Rental customers bolt tools of up to 5 kg under an inspection drone; this part joins the tool to the vehicle's keel plate. Heights are measured down from the plate's underside, positions from the part's own centre.

- The keel plate offers two 4.5 mm holes, 17 mm to each side, for M4 screws from above.
- Tools have two M4 screws, 8 mm to each side, that come from below.
- A tool's flat top must clear the belly cover, 20 mm down, and a sonar whose face is 22 mm down.
- The ground is 28 mm down when the vehicle stands.
- The cover's opening measures 46 mm across the vehicle and 27 mm along it. A screw head 7.6 mm across sits on the plate 14 mm aft.
- Load: 98 N with jerks, in sea water.
- 1,000 a year.

The lower face has to lie between 22 mm, where the sonar ends, and 28 mm, where the ground begins. A bar 25.4 mm high does that: a tool plate clears the sonar by 3.4 mm and the mount clears the ground by 2.8.

The screw head behind leaves 14 - 3.8 = 10.2 mm aft of centre, so I take bar 19.05 mm thick, which needs 9.5. Both are stock sizes, so the part is a 44 mm length sawn from 6061-T6 bar, then drilled, tapped and anodised against the sea water.

Two M4 threads, 8 mm deep, face up and two, 10 mm deep, face down. All are blind, and the pairs are offset sideways, so they can't meet. With 49 N on each tool screw and about π x 4 x 10 x 0.5 = 63 mm² of thread in shear, the stress is under 1 MPa. Room and stock sizes set the block, not strength.

The part in CadQuery (millimetres):

```python
"""Tool mount, drawn where it sits in the vehicle: Z points up from the ground, with the keel plate's underside at 28.16, and Y points aft, with the part's centre at -29."""

import cadquery as cq

SIDES = (1, -1)  # port, starboard
COARSE = {2: 0.4, 2.5: 0.45, 3: 0.5, 4: 0.7}
CORE_Z = 82
CORE_R = 50.8
T = 3.04
KEEL_Z = CORE_Z - CORE_R - T
TOOL_Y, TOOL_SIZE, TOOL_SCREW_X, TOOL_HOLE_X = -29, (44, 19.05, 25.4), 17, 8  # under the vehicle's centre of lift, and lower than the sonar


def tapped(body, face, x, d, depth):
    points = [(side * x, 0) for side in SIDES]
    pitch = COARSE[d]
    body = body.faces(face).workplane().pushPoints(points).hole(d, depth)
    return body.faces(face).workplane().pushPoints(points).hole(d - pitch, depth + 1.6 * pitch)


mount = cq.Workplane("XY", origin=(0, TOOL_Y, KEEL_Z - TOOL_SIZE[2])).box(*TOOL_SIZE, centered=(True, True, False))
mount = tapped(mount, ">Z", TOOL_SCREW_X, 4, 8)
mount = tapped(mount, "<Z", TOOL_HOLE_X, 4, 10)  # M4 for tools

result = mount
```
